Two neighbouring LR6 cells in a battery toy have to be joined in series at one end of their bay, plus of one to minus of the next. The cells are 14.5 mm across at most and 49.2 to 50.5 mm long, 16 mm apart, in a bay 56.7 mm long with a like contact at the far end. Each contact should press with 3 to 5 N and carry 1 A at a motor stall. It is held in a plastic slot at the bay's end wall, 27.6 mm wide, about 1 mm thick and 14.9 mm deep, open toward the door; the cells' axes lie 7.5 mm from the slot's blind end. The slot's front is open over the middle 25 mm. Cells are pushed in from the door side, and the contact must stay put with the door off. 120,000 a year.

Spring and conductor are one piece here: 0.2 mm spring steel, stamped, folded and nickel plated against corrosion. A plate 27 mm wide spans both cells and bears on the end wall. A 0.5 mm barb on each edge makes it 28 mm across, so each side bites 0.2 mm into the slot and holds without the door.

Each cell gets its own leaf, 6 mm wide, so a short cell beside a long one still makes contact. The leaf folds back at the door edge with a 1.2 mm inside radius, six times the thickness. It then ramps up to a rounded crest on the cell's axis. A cell pushed in from the door meets the fold first and slides up the ramp, with no edge to catch it. I expect each leaf to give 1 mm on the shortest cell and 1.6 mm on the longest, for 3 to 5 N, to be confirmed on samples.

The program draws the leaves free, as the tool must form them: they rise at 19 degrees, with the crest 4.75 mm from the end wall. Stamped to the shape that a 50.3 mm cell presses them to, with the crest at 3.2 mm, they would leave the shortest cell 1.1 mm loose and give only 0.1 mm each on the longest. I ask the same free crest of the contact at the far end.

From fold to top edge the contact is 14.7 mm high, in a slot 14.9 mm deep, so the fold clears the door by 0.2 mm. A plate 0.3 mm higher would make the fold stand 0.1 mm out of the slot's mouth, where the door lies.

CAD program (CadQuery, mm):

```python
"""Cell bridge, its leaves drawn free, as the tool forms them. x runs from the door toward the slot's blind end, where the plate's edge lies at 14.3; z = 0 is the plate's back, on the end wall."""

import math

import cadquery as cq

CELL_PITCH = 16
STRIP_T, PLATE_X, PLATE_H, PLATE_W = 0.2, 1.4, 14.3, 11
BARB = 0.5
BARB_X = 3
LEAF_W, LEAF_ROOT, LEAF_L, LEAF_TIP, LEAF_R = 6, 1, 6, 2.4, 1.2
LEAF_RISE = 19  # free; a 50.3 mm cell presses it to about 4
LEAF_FALL = 54
LUG_W, LUG_L, LUG_HOLE = 3.4, 4.4, 1.2


def plate_width(cells):
    return PLATE_W + (cells - 1) * CELL_PITCH


def leaf_places(cells):
    return [(k - (cells - 1) / 2) * CELL_PITCH for k in range(cells)]


def plate_corners(cells, leaf=0):
    """A contact's outline: x up from the door, barbs on both edges, a solder lug on a terminal, and so much of each leaf laid flat."""
    half = plate_width(cells) / 2
    side = [(PLATE_X, half, 0.5), (BARB_X, half, 0.1), (BARB_X, half + BARB, 0.1), (BARB_X + 1, half + BARB, 0.1), (BARB_X + 3, half, 0.1), (PLATE_H, half, 1)]
    if cells == 1:
        side += [(PLATE_H, LUG_W / 2, 0.2), (PLATE_H + LUG_L, LUG_W / 2, 1)]
    tongue = [(PLATE_X, LEAF_W / 2, 0.2), (LEAF_ROOT - leaf, LEAF_W / 2, 0.1 if leaf else 0)]
    leaves = [(x, y + v, r) for y in leaf_places(cells)[::-1] for x, v, r in tongue + [(x, -v, r) for x, v, r in tongue[::-1]]]
    return [(x, -y, r) for x, y, r in side] + side[::-1] + leaves


LEAF_FOLD = 180 - LEAF_RISE
LUG_HOLE_X = PLATE_H + LUG_L - LUG_W / 2


def rounded_plate(corners):
    plate = cq.Workplane("XY").polyline([c[:2] for c in corners]).close().extrude(STRIP_T)
    for x, y, r in corners:
        if r:
            corner = cq.selectors.NearestToPointSelector((x, y, STRIP_T / 2))
            plate = plate.edges("|Z").edges(corner).fillet(r)
    return plate


def polar(start, length, angle):
    a = math.radians(angle)
    return (start[0] + length * math.cos(a), start[1] + length * math.sin(a))


def leaf_at(y):
    """One leaf: the fold at its root, the ramp, the crest and the falling tip."""
    inner, outer = LEAF_R, LEAF_R + STRIP_T
    fold = (LEAF_ROOT, outer)
    crest = polar(fold, LEAF_L, LEAF_RISE)
    fold_mid = -90 - LEAF_FOLD / 2
    ramp = 90 + LEAF_RISE
    crest_mid = ramp - LEAF_FALL / 2
    fall = ramp - LEAF_FALL
    return (
        cq.Workplane("XZ", origin=(0, y, 0))
        .moveTo(*polar(fold, outer, -90))
        .threePointArc(polar(fold, outer, fold_mid), polar(fold, outer, ramp))
        .lineTo(*polar(crest, outer, ramp))
        .threePointArc(polar(crest, outer, crest_mid), polar(crest, outer, fall))
        .lineTo(*polar(polar(crest, outer, fall), LEAF_TIP, fall - 90))
        .lineTo(*polar(polar(crest, inner, fall), LEAF_TIP, fall - 90))
        .lineTo(*polar(crest, inner, fall))
        .threePointArc(polar(crest, inner, crest_mid), polar(crest, inner, ramp))
        .lineTo(*polar(fold, inner, ramp))
        .threePointArc(polar(fold, inner, fold_mid), polar(fold, inner, -90))
        .close()
        .extrude(LEAF_W / 2, both=True)
    )


cells = 2

strip = rounded_plate(plate_corners(cells))
if cells == 1:
    strip = strip.cut(cq.Workplane("XY").center(LUG_HOLE_X, 0).circle(LUG_HOLE / 2).extrude(STRIP_T))
for y in leaf_places(cells):
    strip = strip.union(leaf_at(y))

result = strip
```
